- One chassis wall of a noodle machine: it keeps pivot, crankshaft, motor and lift column in line. 400 yearly; closed interior, a little steam.
- Datum: middle of the floor's underside; (x,z), x forward. "Leaning" means turned 21° forward.
- Pivot housing (-54,203): spigot 54, four M5 on a leaning 52 square.
- Shaft 20 (69,77): flange bearing inside, two M10 90 apart, leaning upright.
- Motor inside: shaft (177,77), boss 34; four M6 on 73.5 square round (159,77); 6 mm belt take-up.
- Column plates: M5 (-35,137), (0,225), (28,300), (-102,135), (15,90); 4 mm dowels (-27,155), (21,281).
- Tie bar M6 (165,142). Stays M4 (-18,45), (-5,250), (150,163).
- Sensor M12 (-106,255), 6 mm setting.
- Floor top z = 2: M6 from below, x = -120, 35, 175; 6 mm pin, x = 120; all 19 outside the inner face.
- Roof, sloping 14°: M4 from above, (-43,348), (20,333), also 19 outside.
- Rod pull: 200 N, reversing.

What matters here is where the holes lie relative to one another. I cut the wall with all its holes, slots and windows from one 3 mm steel blank in a single laser run, before folding, so no second set-up shifts them. Zinc plating is enough inside a closed cabinet, and steel is cheaper than aluminium plate.

Two flanges, 32 mm wide, fold outward: one on the floor, one along the roof's slope. They stiffen the long edges and hold clinch nuts, so floor and roof screws go in from outside a closed cabinet.

The column's dowels get 4.1 mm holes and set the wall's place; the 5.5 mm screw holes only clamp. The floor pin's hole is 6.3 mm, so the chassis drops on easily.

The motor's boss and four screws sit in slots with 6 mm of travel, which tension the belt. The sensor's slot has the same travel. Two rounded windows take out metal where nothing is fixed.

The part in build123d (millimetres):

```python
"""Far frame."""

import math
from build123d import *

SKIN = 1
SHEET = 2
PLATE = 3
SIDES = (-1, 1)  # near, far
CLEAR = {3: 3.4, 4: 4.5, 5: 5.5, 6: 6.6, 8: 9, 10: 11}
CLINCH_HOLE = {3: 4.2, 4: 5.4, 5: 6.4, 6: 8.7}
DOWEL_SLIP = 4.1
CABINET_L = 440
APEX = (-77, 357)
EAVE = (-CABINET_L / 2, 262)
ROOF_SLOPE, STEP_U, STEP_FOOT_V = 14, 58, 83
HANDLE_AT = (-18, 120)
STAYS_AT = ((HANDLE_AT[0], 45), (-5, 250), (150, 163))  # clear of rocker, rod and crank
TILT = 21
PIVOT = (-54, 203)
FRAME_Y, FRAME_X, FRAME_NOSE_Z, FRAME_FLANGE = 108, (-138, 208), 150, 32
FRAME_SCREW_X, FRAME_SCREW_Y, ROOF_SCREW_X = (-120, 35, 175), 127, (35, 100)
PILOT_X, PILOT_D, PILOT_PLAY = (-90, 120), 6, 0.3
TIE_AT = (165, 142)
SUPPORT_U, SUPPORT_T, SUPPORT_V = 37, 10, (-75, 178)
SUPPORT_SCREW_V = (-55, 40, 120)
SUPPORT_DOWEL_V = (-35, 100)
MOTOR_PLATE_T = 12
MOTOR_PLATE_SCREW_U = (-20, 105)
POST_LEAN = 4
POST_OFFSET = -47
ROCKER_BACK = POST_OFFSET - 7
PIVOT_UNIT_D = 54
PIVOT_FLANGE = (66, 8)
PIVOT_HOLES = 52
PARK_SWING = -22.5
PARK_HEIGHT = 50
PARK_SETTING = 6
TAIL = 83
THROW = 38
ROD_L = 160
SHAFT_D = 20
SWING = math.degrees(math.asin(THROW / TAIL))
CRANK_UV = (ROD_L, -TAIL * math.cos(math.radians(SWING)))
UNIT_HOLES = 90
BELT_CENTRES = 108.3
KNIFE_MOTOR_HOLES = 73.5
KNIFE_MOTOR_OFFSET = 18
BELT_TAKE_UP = 6


def polar(radius, degrees):
    return Vector(radius, 0).rotate(Axis.Z, degrees)


def facing(point, way, across=None):
    """A place whose z points along way."""
    return Plane(point, x_dir=across, z_dir=way).location


def on(frame, places):
    return [frame * place for place in places]


def sideways(x, y, z, side, across=(1, 0, 0)):
    """A place on the near or the far side that faces outward."""
    return facing((x, side * y, z), (0, side, 0), across)


def leaning(u, v):
    """The cabinet's (x, z) of a point of the column."""
    point = (TILTED * Pos(u, 0, v)).position
    return (point.X, point.Z)


FLIP = Rot(180, 0, 0)
TILTED = Pos(PIVOT[0], 0, PIVOT[1]) * Rot(0, TILT, 0)
ROOF = Pos(APEX[0], 0, APEX[1]) * Rot(0, ROOF_SLOPE, 0)
ROOF_L = (STEP_U + SKIN - (TILTED.inverse() * ROOF).position.X) / math.cos(math.radians(TILT - ROOF_SLOPE))
KNIFE_SHAFT = (leaning(*CRANK_UV)[0] + BELT_CENTRES, leaning(*CRANK_UV)[1])
FRAME_OUT = FRAME_Y + PLATE
MOTOR_PLATE_V = SUPPORT_V[0] - MOTOR_PLATE_T


def grid(across, along=None):
    return [(i * across / 2, j * (along or across) / 2) for i in SIDES for j in SIDES]


ROOF_SCREWS = [ROOF * Pos(x, s * FRAME_SCREW_Y, 0) for s in SIDES for x in ROOF_SCREW_X]
STAYS = [sideways(x, FRAME_OUT, z, s) for s in SIDES for x, z in STAYS_AT]
FRAME_SCREWS = [Pos(x, s * FRAME_SCREW_Y, 0) * FLIP for s in SIDES for x in FRAME_SCREW_X]
PILOTS = [Pos(x, s * FRAME_SCREW_Y, 0) for s, x in zip(SIDES, PILOT_X)]
TIE_SCREWS = [sideways(TIE_AT[0], FRAME_OUT, TIE_AT[1], s) for s in SIDES]
KNIFE_MOTOR = sideways(KNIFE_SHAFT[0], FRAME_Y, KNIFE_SHAFT[1], 1)
PIVOT_UNITS = [sideways(0, FRAME_OUT, 0, s, (0, 0, 1)) for s in SIDES]
SHAFT_UNITS = [sideways(CRANK_UV[0], FRAME_Y, CRANK_UV[1], s, (0, 0, 1)) * FLIP for s in SIDES]
PIVOT_BOLTS = [unit * Pos(x, y, PIVOT_FLANGE[1]) for unit in PIVOT_UNITS for x, y in grid(PIVOT_HOLES)]
UNIT_BOLTS = [unit * Pos(i * UNIT_HOLES / 2, 0, -PLATE) * FLIP for unit in SHAFT_UNITS for i in SIDES]
SUPPORT_SCREWS = [sideways(SUPPORT_U + SUPPORT_T / 2, FRAME_OUT, v, s) for s in SIDES for v in SUPPORT_SCREW_V]
MOTOR_PLATE_SCREWS = [sideways(u, FRAME_OUT, MOTOR_PLATE_V + MOTOR_PLATE_T / 2, s) for s in SIDES for u in MOTOR_PLATE_SCREW_U]
SUPPORT_DOWELS = [sideways(SUPPORT_U + SUPPORT_T / 2, FRAME_Y, v, s) for s in SIDES for v in SUPPORT_DOWEL_V]
PARK_SENSOR = Rot(0, POST_LEAN + PARK_SWING, 0) * sideways(ROCKER_BACK, FRAME_OUT, PARK_HEIGHT, 1, (PARK_HEIGHT, 0, -ROCKER_BACK))


def side_of(places, side):
    return [place for place in places if place.position.Y * side > 0]


DOWN = (Align.CENTER, Align.CENTER, Align.MAX)


def drill(places, d, depth):
    """Holes from each place inward."""
    with Locations(*places):
        Cylinder(d / 2, depth, align=DOWN, mode=Mode.SUBTRACT)


def outline(*points):
    return Face(Wire.make_polygon([Vector(p) for p in points]))


def hull(*discs):
    """The face that a band round discs (x, y, radius) encloses; the discs go anticlockwise."""
    spans = []
    for (x0, y0, r0), (x1, y1, r1) in zip(discs, discs[1:] + discs[:1]):
        out = polar(1, math.degrees(math.atan2(y1 - y0, x1 - x0) - math.acos((r0 - r1) / math.hypot(x1 - x0, y1 - y0))))
        spans.append((Vector(x0, y0) + out * r0, Vector(x1, y1) + out * r1))
    edges = []
    for (a, b), (c, _) in zip(spans, spans[1:] + spans[:1]):
        edges += [Edge.make_line(a, b), Edge.make_tangent_arc(b, b - a, c)]
    return Face(Wire(edges))


def flange(a, b, away, inside, t, height, angle=90, wide=0, mitre=(0, 0)):
    """Folds a flange on the edge a to b of a sheet's outer face; wide carries it past the bend's ends, mitre cuts its tip back at a and b."""
    a, b, along = Vector(a), Vector(b), Vector(away).cross(Vector(inside))
    if (b - a).dot(along) < 0:
        a, b, mitre = b, a, mitre[::-1]
    root, length, flat = Plane(a, x_dir=along, z_dir=inside).location, (b - a).length, height - 2 * t
    revolve(root * outline((0, 0, 0), (length, 0, 0), (length, 0, t), (0, 0, t)), Axis(a + Vector(inside) * 2 * t, along), angle)
    leaf = root * Pos(0, 0, 2 * t) * Rot(angle, 0, 0) * Pos(0, 0, -2 * t)
    extrude(leaf * outline((-wide, 0), (length + wide, 0), (length + wide - mitre[1], flat), (mitre[0] - wide, flat)), t)


def side_frame(side):
    y, foot, up = side * FRAME_Y, SHEET + 2 * PLATE, Vector(0, 0, 1).rotate(Axis.Y, ROOF_SLOPE)
    eaves = [(ROOF * Pos(x, y, -SKIN - 2 * PLATE)).position for x in (ROOF_L - 7, ROOF_L - 20, 20)]
    corners = [(FRAME_X[0], foot), (FRAME_X[1], foot), (FRAME_X[1], FRAME_NOSE_Z), leaning(STEP_U - 5, STEP_FOOT_V - 15), (eaves[0].X, eaves[0].Z), (eaves[2].X, eaves[2].Z), (FRAME_X[0], EAVE[1])]
    extrude(Pos(0, y, 0) * (Plane.XZ * outline(*corners)), PLATE, dir=(0, side, 0))
    flange((FRAME_X[0], y, foot), (FRAME_X[1], y, foot), (0, 0, -1), (0, side, 0), PLATE, FRAME_FLANGE)
    flange(eaves[1], eaves[2], up, (0, side, 0), PLATE, FRAME_FLANGE)
    low = hull((-105, 42, 12), (-52, 42, 12), (-52, 72, 12), (-105, 98, 12))
    high = hull((*leaning(72, -50), 10), (*leaning(118, -30), 10), (*leaning(170, 25), 10), (*leaning(72, 40), 10))
    for window in (low, high):
        extrude(Pos(0, y, 0) * (Plane.XZ * window), PLATE, dir=(0, side, 0), mode=Mode.SUBTRACT)
    drill(on(TILTED, side_of(PIVOT_UNITS, side)), PIVOT_UNIT_D + PILOT_PLAY, PLATE)
    drill(on(TILTED, side_of(PIVOT_BOLTS, side)), CLEAR[5], PIVOT_FLANGE[1] + PLATE)
    drill([TILTED * sideways(CRANK_UV[0], FRAME_OUT, CRANK_UV[1], side)], SHAFT_D + 6, PLATE)
    drill(on(TILTED, side_of(UNIT_BOLTS, side)), CLEAR[10], PLATE)
    drill(side_of(STAYS, side), CLEAR[4], PLATE)
    drill(on(TILTED, side_of(SUPPORT_SCREWS + MOTOR_PLATE_SCREWS, side)), CLEAR[5], PLATE)
    drill(on(TILTED, [dowel * FLIP for dowel in side_of(SUPPORT_DOWELS, side)]), DOWEL_SLIP, PLATE)
    drill(side_of(TIE_SCREWS, side), CLEAR[6], PLATE)
    drill(side_of(FRAME_SCREWS, side), CLINCH_HOLE[6], foot)
    drill([pin * FLIP for pin in side_of(PILOTS, side)], PILOT_D + PILOT_PLAY, foot)
    drill(side_of(ROOF_SCREWS, side), CLINCH_HOLE[4], 2 * PLATE)


with BuildPart() as part:
    side_frame(1)
    with BuildSketch(Plane(TILTED * PARK_SENSOR)):  # the sensor slides along the rocker's way, to time the tray's step
        SlotCenterToCenter(PARK_SETTING, 12.5)
    extrude(amount=-PLATE, mode=Mode.SUBTRACT)
    with BuildSketch(Plane(KNIFE_MOTOR)):  # the motor slides to tension the belt
        SlotCenterToCenter(BELT_TAKE_UP, 36)
        with Locations(*[(x - KNIFE_MOTOR_OFFSET, y) for x, y in grid(KNIFE_MOTOR_HOLES)]):
            SlotCenterToCenter(BELT_TAKE_UP, CLEAR[6])
    extrude(amount=PLATE, mode=Mode.SUBTRACT)

result = part.part
```
